Top cover of a tube-stowed drone, 200 a year. It closes the head, keeps a lock ring in place and houses the satellite receiver, which must see the sky. Datum: the body's axis, Z from the ground, front at −Y; arms at 45° to X and Y. The tube's bore is 82 mm and the shell below is 79 mm across.

- Head: shoulder at Z 224, spigot radius 37.9 up to Z 231, radial M1.6 screws at Z 228, 18.5° anticlockwise of each arm. At the front a tab 25.6 mm wide, flush with the shell, stands in a gap of the rim up to Z 231 and clocks the cap.
- Folded arms: tails 10.2 mm wide stand up to Z 230.7, out to radius 39. The knuckles are 13 mm wide over their bushes and turn on pins at radius 35, Z 221, reaching 4 mm above them when level and 5 mm when folded.
- Lock ring: radius 34.8 to 37.85, Z 231.25 to 234.35. Its slider spans 16.8°, rises to Z 244 at the front and must travel 12.5°, centred on −Y.
- Receiver: 20 × 20 × 6 mm, on 1 mm tape. Only its board, the lower 2 mm, is that wide; the patch aerial above it is 18 mm square.
- Card and USB opening: 16.8 × 8 mm, centred at Z 226.8, at the back. A rubber cover shuts it; its flange laps the shell by 1.2 mm all round, and a tab reaches 3 mm further toward −X, where a nail must get under it.

A nylon top lets the satellite signal through, so the receiver can sit right under it. I print the cap in PA12 powder with its top face down, which gives that face the better finish.

The rim is 1.4 mm thick and slides over the spigot with 0.2 mm of room. Four windows, 10.8 mm wide, give each tail 0.3 mm a side. Behind the rim a relief leaves 0.5 mm round the wider knuckle, so that it cannot drag on the opening arm.

The front notch ends 14.65° either side of centre: half the slider, 8.4°, plus half its travel, 6.25°. Its sides are therefore the slider's stops. Five ribs end 0.25 mm above the ring and keep it down.

The top skin is 0.9 mm, with an 18.4 mm square pocket that places the receiver by its 18 mm aerial, with 0.2 mm of room a side. The pocket's walls are 2.5 mm deep and end 2.5 mm short of the board, so a pocket cut to the board's 20 mm, with the same room, would leave the aerial 1.2 mm a side and place nothing. A 4.6 mm chamfer rounds off the top edge at Z 245.

The model, in CadQuery:

```python
"""Cap."""

import math
import cadquery as cq

R = 39.5  # 80.6 mm over the screw heads
WALL = 1.0
SKIN = 0.9
EDGE = 0.3  # lead-in of bores, spigots and shaft ends
FIT, PLAY = 0.2, 0.25  # a side: push fit of thin shells, free fit
CAP_Z = 224
RING_Z = 231
TOP_Z = 245
ARMS = (-45, 45, 135, 225)  # front right, rear right, rear left, front left
M16_CLEAR = 1.8
M16_BORE = 3.6
HINGE_R, HINGE_Z = 35, 221
FORK_GAP = 13.2
CAP_SCREW_ANGLE = 18.5
CAP_SCREW_Z = 228
CAP_SEAT_R = 38.9
TAIL_TOP = 4
KNUCKLE_R = 5
KNUCKLE_TOP = 2.4
CAP_WALL, CAP_CHAMFER = 1.4, 4.6
CAP_WINDOW_W = 10.8
KNUCKLE_GAP = 0.5  # between each arm's knuckle and the inside of the rim
NOTCH_W, NOTCH_R, NOTCH_LAND_R = 26, 35, 36.3
PORT_W, PORT_H, PORT_Z, PORT_FROM = 16.8, 8, 226.8, 36.6  # memory card and USB-C, at the back
COVER_FLANGE = 1.2
COVER_TAB = 3
LOCK_TURN = 12.5
RING_IN_R = 34.8
RING_H = 3.1
RING_UNDER = RING_Z + PLAY
RING_ROOF = RING_UNDER + RING_H + PLAY
SLIDER_HALF_ANGLE = 8.4
GPS_PATCH_W = 18  # the receiver's aerial; its wider board stays below the pocket


def polar(r, angle):
    """A point at radius r in that direction."""
    return (r * math.cos(math.radians(angle)), r * math.sin(math.radians(angle)))


def block(x, y, z):
    """A box between two values of each coordinate."""
    return cq.Workplane("XY", origin=(x[0], y[0], z[0])).box(
        x[1] - x[0], y[1] - y[0], z[1] - z[0], centered=False
    )


def both(half):
    return (-half, half)


def sector(plane, inner, outer, start, end):
    middle = (start + end) / 2
    return (
        plane.moveTo(*polar(inner, start))
        .threePointArc(polar(inner, middle), polar(inner, end))
        .lineTo(*polar(outer, end))
        .threePointArc(polar(outer, middle), polar(outer, start))
        .close()
    )


def core(radius):
    """A cylinder about the body's axis, up to the top of the cap."""
    return cq.Workplane("XY").circle(radius).extrude(TOP_Z)


inner, knee = R - CAP_WALL, TOP_Z - CAP_CHAMFER
stop = LOCK_TURN / 2 + SLIDER_HALF_ANGLE  # the slider ends its travel on the sides of the notch

room = (
    cq.Workplane("XZ")
    .polyline([
        (0, CAP_Z), (inner + EDGE, CAP_Z), (inner, CAP_Z + EDGE), (inner, RING_ROOF),
        (R - WALL, RING_ROOF + 1), (R - WALL, knee - 0.4),
        (R - CAP_CHAMFER - 0.4, TOP_Z - SKIN), (0, TOP_Z - SKIN),
    ])
    .close()
    .revolve(360, (0, 0, 0), (0, 1, 0))
)
# back of the notch, and ribs that keep the ring down
roof = cq.Workplane("XY", origin=(0, 0, RING_ROOF))
notch_back = sector(roof, NOTCH_R - WALL, R, -90 - stop - 6, -90 + stop + 6).extrude(TOP_Z - RING_ROOF)
ribs = (
    cq.Workplane("XY", origin=(0, 0, RING_ROOF))
    .polarArray(R - 2, ARMS[0], 67.5, 5, fill=False)
    .rect(4, 1.2)
    .extrude(TOP_Z - RING_ROOF)
)
# pocket of the satellite receiver's aerial
pocket_wall = (
    cq.Workplane("XY", origin=(0, 0, TOP_Z - SKIN))
    .rect(GPS_PATCH_W + 2 * (WALL + FIT), GPS_PATCH_W + 2 * (WALL + FIT))
    .rect(GPS_PATCH_W + 2 * FIT, GPS_PATCH_W + 2 * FIT)
    .extrude(-2.5)
)
room = room.cut(notch_back).cut(ribs).cut(pocket_wall)

# the tail of a folded arm stands in the window
window = block((inner - 2, R + 1), both(CAP_WINDOW_W / 2), (CAP_Z, RING_Z))
# the knuckle is wider than the tail, and turns in this relief behind the rim
relief = (
    cq.Workplane("XZ", origin=(HINGE_R, 0, HINGE_Z))
    .circle(TAIL_TOP + KNUCKLE_GAP)
    .extrude(FORK_GAP / 2 + EDGE, both=True)
    .union(block(
        (HINGE_R, HINGE_R + KNUCKLE_TOP + KNUCKLE_GAP),
        both(FORK_GAP / 2 + EDGE),
        (HINGE_Z, HINGE_Z + KNUCKLE_R),
    ))
)
window = window.union(relief)

# the opening for the memory card and the USB plug, at the back
card_port = (
    cq.Workplane("XZ", origin=(0, 0, PORT_Z))
    .rect(PORT_W, PORT_H)
    .extrude(-(R + 1))
    .edges("|Y")
    .fillet(1)
    .cut(core(PORT_FROM))
)

# a nail gets under the tab of the card cover here
recess = block(
    (-PORT_W / 2 - COVER_FLANGE - COVER_TAB - 2.5, -PORT_W / 2 - COVER_FLANGE),
    (0, R),
    (PORT_Z - 2, PORT_Z + 3),
).cut(core(R - 0.6))

seat = cq.Workplane("YZ", origin=(CAP_SEAT_R, 0, CAP_SCREW_Z))
screw_hole = (
    seat.circle((M16_BORE - 0.2) / 2).extrude(6)
    .union(cq.Workplane("YZ", origin=(CAP_SEAT_R, 0, CAP_SCREW_Z)).circle(M16_CLEAR / 2).extrude(-2))
)

mouth = (NOTCH_W / 2, -math.sqrt(R ** 2 - (NOTCH_W / 2) ** 2))
land, back = polar(NOTCH_LAND_R, stop - 90), polar(NOTCH_R, stop - 90)
side = [back, land, mouth, (mouth[0], -R - 1)]
notch = (
    cq.Workplane("XY", origin=(0, 0, RING_Z))
    .polyline(side + [(-x, y) for x, y in side[::-1]])
    .threePointArc((0, -NOTCH_R), back)
    .close()
    .extrude(TOP_Z - RING_Z)
)

cap = (
    cq.Workplane("XY", origin=(0, 0, CAP_Z))
    .circle(R)
    .extrude(TOP_Z - CAP_Z)
    .faces(">Z")
    .edges()
    .chamfer(CAP_CHAMFER)
    .cut(room)
    .cut(notch)
    .cut(block(both(NOTCH_W / 2), (-R - 1, -RING_IN_R), (CAP_Z, RING_UNDER)))
)
for arm in ARMS:
    cap = cap.cut(window.rotate((0, 0, 0), (0, 0, 1), arm))
cap = cap.cut(card_port).cut(recess)
for arm in ARMS:
    cap = cap.cut(screw_hole.rotate((0, 0, 0), (0, 0, 1), arm + CAP_SCREW_ANGLE))

result = cap
```
